Fingers and spatter must be kept out of the pinion that tilts our welding positioner. The teeth need grease now and then, so the guard has to come off easily.

Measure from the pinion's axis, and heights from the flat face of the bearing carrier behind it:

- Pinion: 95 mm over the tips, from 1 to 51 high. Its end washer, 44 across, reaches 59.
- Toothed sector: 25 thick, from 4 to 29 high, tip radius 260. Its centre is 297.5 from the pinion's, and it swings through the mesh. A full circle would have 102 teeth. With the table upright, the sector ends 7° past the line of centres, on the side of the thread at (−11.5, 67).
- Carrier: 158 across, with two M6 threads at 68 radius, opposite each other. With x pointing away from the sector's centre, they are at (11.5, −67) and (−11.5, 67).

There is no load beyond a knock from a tool. 200 a year.

This is a box of 2 mm S235 sheet, laser-cut and bent with four walls and two feet, then powder-coated. At 200 a year a press tool would not pay.

The box is 104 mm wide, so its walls pass the pinion's tips with 2.5 mm to spare. At 63 mm high, its roof clears the end washer by 2 mm.

The sector has to enter from one side. There the end wall stops 32 mm above the carrier, 3 mm over the sector's face. Below that height the side walls are cut back to 38 mm from the pinion's axis, about 4 mm short of the passing tips.

With the table upright, the box alone doesn't keep fingers out. A sector that ends 7° past the line of centres stops inside the box, 31 mm from that line, and leaves a hole about 20 mm wide and 32 mm high beside the wall, where a finger can reach the pinion and be sheared as the sector swings back. The guard can't fill that hole, as the sector needs the room. So the sector's designer is asked for two more teeth at that end, which put its end at 61 mm, outside the wall, and close the hole. They pass under the end wall and clear of the side wall as the other teeth do, so the guard is drawn to suit them. It is safe only with a sector that has them.

Each foot is 50 mm wide and reaches 26 mm out, over one of the threads. Two screws free the whole guard for greasing.

The model, in build123d:

```python
"""Pinion guard. x points away from the tilt axis."""

import math
from build123d import *

CLEAR = {3: 3.4, 4: 4.5, 5: 5.5, 6: 6.6, 8: 9, 10: 11, 12: 13.5, 14: 15.5}


def circle_of(diameter, count, start=0.0, centre=(0, 0)):
    turns = [math.radians(start + 360 * k / count) for k in range(count)]
    return [(centre[0] + diameter / 2 * math.cos(t), centre[1] + diameter / 2 * math.sin(t)) for t in turns]


def polar(radius, angle, aside=0.0):
    c, s = math.cos(math.radians(angle)), math.sin(math.radians(angle))
    return (radius * c - aside * s, radius * s + aside * c)


SECTOR_TEETH = 102
PINION_ANGLE = 61 * 360 / SECTOR_TEETH  # behind and below the tilt axis
HOOD_T, HOOD_W, HOOD_H, HOOD_STEP, HOOD_FOOT_W, HOOD_FOOT_OUT = 2, 104, 63, (-38, 32), 50, 26  # over the tilt pinion; the sector passes under the step
HOOD_TAPS = circle_of(136, 2, 135)
HOOD_HOLES = [polar(x, -PINION_ANGLE, y) for x, y in HOOD_TAPS]
CUT = Mode.SUBTRACT
LOW = (Align.CENTER, Align.CENTER, Align.MIN)
HERE = [(0, 0)]


def rod(d, z0, z1, at=HERE, mode=Mode.ADD):
    with Locations(*[(x, y, z0) for x, y in at]):
        Cylinder(d / 2, z1 - z0, align=LOW, mode=mode)


def bore(d, z0, z1, at=HERE):
    rod(d, z0, z1, at, CUT)


def block(x0, x1, y0, y1, z0, z1, mode=Mode.ADD):
    with Locations(((x0 + x1) / 2, (y0 + y1) / 2, z0)):
        Box(x1 - x0, y1 - y0, z1 - z0, align=LOW, mode=mode)


def slab(w, h, z0, z1, at=HERE, mode=Mode.ADD):
    with Locations(*[(x, y, z0) for x, y in at]):
        Box(w, h, z1 - z0, align=LOW, mode=mode)


def outline(corners, plane=Plane.XY):
    """A closed outline through corners (x, y), or (x, y, radius) where they are rounded."""
    with BuildSketch(plane) as shape:
        with BuildLine():
            Polyline(*[c[:2] for c in corners], close=True)
        make_face()
        for x, y, radius in (c for c in corners if len(c) == 3):
            fillet(shape.vertices().sort_by_distance((x, y, 0))[0], radius)
    return shape.sketch


def mirrored(half):
    return [(-x, y) for x, y in half[::-1]] + half


def folded(line, t, plane):
    """The section of sheet t thick along a middle line with square bends, each of inside radius t."""
    ways = [Vector(b[0] - a[0], b[1] - a[1]).normalized() for a, b in zip(line, line[1:])]
    sides = {1: [], -1: []}
    for k, (x, y) in enumerate(line):
        near = ways[max(k - 1, 0):k + 1]
        for side, corners in sides.items():
            corner = (x - side * t / 2 * sum(w.Y for w in near), y + side * t / 2 * sum(w.X for w in near))
            corners.append(corner if len(near) == 1 else (*corner, t if near[0].cross(near[1]).Z * side > 0 else 2 * t))
    return outline(sides[1] + sides[-1][::-1], plane)


HOOD_WALL, HOOD_ROOF, HOOD_FLAT = (HOOD_W - HOOD_T) / 2, HOOD_H - HOOD_T / 2, HOOD_W / 2 - 2 * HOOD_T
HOOD_ACROSS = mirrored([(HOOD_WALL, HOOD_ROOF), (HOOD_WALL, HOOD_T / 2), (HOOD_W / 2 + HOOD_FOOT_OUT, HOOD_T / 2)])
HOOD_ALONG = [(-HOOD_WALL, HOOD_STEP[1]), (-HOOD_WALL, HOOD_ROOF), (HOOD_WALL, HOOD_ROOF), (HOOD_WALL, 2 * HOOD_T)]

with BuildPart() as hood:
    extrude(folded(HOOD_ACROSS, HOOD_T, Plane.YZ), HOOD_FLAT, both=True)
    block(-HOOD_W, HOOD_STEP[0], -HOOD_W, HOOD_W, 0, HOOD_STEP[1], CUT)
    slab(HOOD_W, 2 * HOOD_W, 0, 2 * HOOD_T, [(side * (HOOD_W + HOOD_FOOT_W) / 2, 0) for side in (-1, 1)], CUT)
    extrude(folded(HOOD_ALONG, HOOD_T, Plane.XZ), HOOD_FLAT, both=True)
    bore(CLEAR[6], 0, HOOD_T, HOOD_HOLES)

result = hood.part
```
